- Presses the wiping cloth of a small floor robot on the floor.
- It sits between the cloth's upper side, 1.5 mm above the floor, and the robot's flat underside at 6 mm.
- The cloth is 153 mm wide; its flat sole is 21.5 mm from front to back.
- Wanted force: 0.5 to 1 N in all, also when the cloth is 1 mm thicker. The drive has only about 1 N of pull to share, and the force lifts weight off the driven tyres.
- It travels with the cloth, dry or damp, and is peeled off with it.
- 200,000 a year.

The gap is 6 − 1.5 = 4.5 mm, and the force in it has to stay small and nearly constant. That calls for a soft, thick spring of small area.

The strip is 6 mm thick when free, so the gap squeezes it by a quarter. A very soft foam gives about 1.3 kPa there. On 110 x 5 mm that makes 550 mm² × 1.3 kPa = 0.7 N. With a cloth 1 mm thicker the squeeze rises to 42% and the force to an estimated 0.9 N, still within the limit.

The length spreads the pressure over most of the cloth's width. The 5 mm width keeps the area down, and it sits well inside the 21.5 mm sole.

It is a plain block with slightly rounded corners, die-cut from adhesive-backed sheet and stuck to the cloth.

The part in build123d (millimetres):

```python
"""Cloth foam. Stuck on the cloth's sole, which it presses on the floor. z = 0 is the cloth's upper side, 1.5 above the floor"""

import math
from build123d import *

DRAFT = 0.6
CLOTH_FOAM = (110, 5, 6)  # very soft, 1.3 kPa when squeezed by a quarter: 0.7 N on the floor, and 0.9 N if the cloth is 1 thicker


def drafted(plan, z0, z1, angle=DRAFT):
    """The plan at z0, drawn to z1 and narrowing on the way."""
    way = (0, 0, math.copysign(1, z1 - z0))
    with BuildPart() as body:
        extrude(plan.moved(Pos(0, 0, z0)), amount=abs(z1 - z0), dir=way)
        if angle:
            draft(body.faces() - body.faces().filter_by(Axis.Z), Plane((0, 0, z0), z_dir=way), angle)
    return body.part


def block(xs, ys, z0, z1, angle=0, corner=0):
    with BuildSketch() as plan:
        with Locations((sum(xs) / 2, sum(ys) / 2)):
            Rectangle(abs(xs[1] - xs[0]), abs(ys[1] - ys[0]))
        if corner:
            fillet(plan.vertices(), corner)
    return drafted(plan.sketch, z0, z1, angle)


def span(width, middle=0):
    return middle - width / 2, middle + width / 2


def foam_pad(length, width, thickness):
    """Drawn at its free thickness."""
    with BuildPart() as pad:
        add(block(span(length), span(width), 0, thickness, 0, 0.8))
    return pad.part


result = foam_pad(*CLOTH_FOAM)
```
